On one side, a robot's wrist swings on a hollow journal, which also carries a drive shaft and closes the greased gear room. z runs outward along the bend axis from the wrist's centre, in mm.

- Wrist: face z=19, bore Ø38 open inward, four M3 threads on Ø45 at 45°.
- Support bearing 25 × 37 × 7 at z=28 to 35, sliding on you; radial load about 100 N.
- Inside: a Ø8 shaft at up to 5,600 rpm in two bearings 8 × 16 × 5, at z=21 to 26 and 32.5 to 37.5. You hold their outer rings.
- Gear hub Ø16 ends at z=17. Its set screw, at z=14.5, is tightened from the side before you go in.
- A pulley starts at z=41.5; the belt there must stay free of grease.

Everything enters through a Ø52 bore in the fork. 300 a year.

Three fits must share one axis, so the trunnion is turned from C45. The seats for the shaft's bearings and seal are bored in the same chucking as the Ø25 journal, which is then ground. The piece is blackened.

A Ø38 pilot centres it in the wrist, and a 3 mm flange takes the four screws. The flange is Ø51, so it just passes the fork's Ø52 bore.

Grease has two ways out. A lip seal in a Ø14 seat, inboard of the bearings, closes the one along the shaft. An O-ring of 1 mm cord in a groove 0.75 mm deep closes the one round the pilot.

The bearings sit in a Ø16 bore between a shoulder at z=21 and a snap ring at z=37.5. A Ø30 hollow surrounds the gear's hub, with a 4 mm notch through its rim for the set screw's key. The journal ends at z=40.5, 1 mm short of the pulley.

CAD program (FreeCAD, mm):

```python
"""Trunnion."""

import FreeCAD as App
import Part
from FreeCAD import Vector
import math

LEAD_IN = 0.5  # chamfer at the mouth of each fit
PLAY = 0.02
FLOAT = 0.5  # a reducer locates each axis, so its support bearing is held in the housing and floats on its journal
CUP_14_OUT_Z = 20.5
OUTPUT_PILOT = 2
WRIST_BEARING, GEAR_BEARING = (25, 37, 7), (8, 16, 5)
FORK_SEAT = 37.5
WRIST_HALF = FORK_SEAT - CUP_14_OUT_Z + OUTPUT_PILOT
WRIST_ROOM = 38
GEAR_SCREW = 14.5
GEAR_BEARINGS = (21, 32.5)
TRUNNION_FLANGE, TRUNNION_PCD, TRUNNION_JOURNAL, TRUNNION_END = (51, 3), 45, 28, 40.5
TRUNNION_NOSE, TRUNNION_RECESS, KEY_NOTCH = 14, 30, 4  # where its pilot ends, the hollow round the gear's hub, and the notch for the set screw's key
GEAR_SEAL, GEAR_SEAL_Z = (8, 14, 3), 17.5  # keeps the gears' grease from the belt of axis 6
TRUNNION_GROOVE = (36.5, 17.2, 18.6)
CIRCLIP_GROOVE = (16.8, 1.1)
Z = Vector(0, 0, 1)
CLEAR = {3: 3.4, 4: 4.5, 5: 5.5, 6: 6.6, 10: 11}


def ring(n, pcd, start=0):
    return [polar(pcd / 2, start + 360 * k / n) for k in range(n)]


def polar(r, angle):
    return r * math.cos(math.radians(angle)), r * math.sin(math.radians(angle))


def on_z(z, points):
    return [Vector(x, y, z) for x, y in points]


def spun(profile):
    """The solid that a profile of (diameter, height) sweeps about the z axis."""
    points = [Vector(d / 2, 0, z) for d, z in profile]
    return Part.Face(Part.makePolygon(points + points[:1])).revolve(Vector(0, 0, 0), Z, 360)


def eased(profile, *marked, size=LEAD_IN):
    """A profile of (diameter, height) with a chamfer at each marked corner."""
    out = []
    for k, (d, z) in enumerate(profile):
        if k not in marked:
            out.append((d, z))
            continue
        for d_next, z_next in (profile[k - 1], profile[(k + 1) % len(profile)]):
            share = size / math.hypot((d_next - d) / 2, z_next - z)
            out.append((d + (d_next - d) * share, z + (z_next - z) * share))
    return out


BEARING_END = GEAR_BEARINGS[1] + GEAR_BEARING[2]


def gear_bore(start, end):
    """The seat of a gear shaft's bearings from its mouth at end back to start, with shoulder and circlip groove."""
    d, (groove, width) = GEAR_BEARING[1], CIRCLIP_GROOVE
    return [(d + 2 * LEAD_IN, end), (d, end - LEAD_IN), (d, BEARING_END + width), (groove, BEARING_END + width), (groove, BEARING_END), (d, BEARING_END),
            (d, GEAR_BEARINGS[0]), (d - 2, GEAR_BEARINGS[0]), (d - 2, start)]


TRUNNION_TOP, TRUNNION_STEP = WRIST_HALF + TRUNNION_FLANGE[1], TRUNNION_JOURNAL - FLOAT
TRUNNION = eased([(WRIST_ROOM - PLAY, TRUNNION_NOSE), (WRIST_ROOM - PLAY, WRIST_HALF), (TRUNNION_FLANGE[0], WRIST_HALF), (TRUNNION_FLANGE[0], TRUNNION_TOP), (WRIST_BEARING[0] + 3.5, TRUNNION_TOP),
                  (WRIST_BEARING[0] + 3.5, TRUNNION_STEP), (WRIST_BEARING[0] - PLAY, TRUNNION_STEP), (WRIST_BEARING[0] - PLAY, TRUNNION_END), *gear_bore(GEAR_SEAL_Z + 0.3, TRUNNION_END),
                  (GEAR_SEAL[1] + 0.6, GEAR_SEAL_Z), (TRUNNION_RECESS, GEAR_SEAL_Z), (TRUNNION_RECESS, TRUNNION_NOSE)], 0, 7)
TRUNNION_HOLES = [Part.makeCylinder(CLEAR[3] / 2, TRUNNION_FLANGE[1], p, -Z) for p in on_z(TRUNNION_TOP, ring(4, TRUNNION_PCD, 45))]
NOTCH_FLOOR = GEAR_SCREW + KEY_NOTCH / 2

floor, start, end = TRUNNION_GROOVE
trunnion = spun(TRUNNION)
for hole in TRUNNION_HOLES:
    trunnion = trunnion.cut(hole)
trunnion = trunnion.cut(spun([(floor, start), (WRIST_ROOM, start), (WRIST_ROOM, end), (floor, end)]))
trunnion = trunnion.cut(Part.makeBox(WRIST_ROOM, KEY_NOTCH, NOTCH_FLOOR - TRUNNION_NOSE, Vector(0, -KEY_NOTCH / 2, TRUNNION_NOSE)))

result = trunnion
Part.show(result)
```
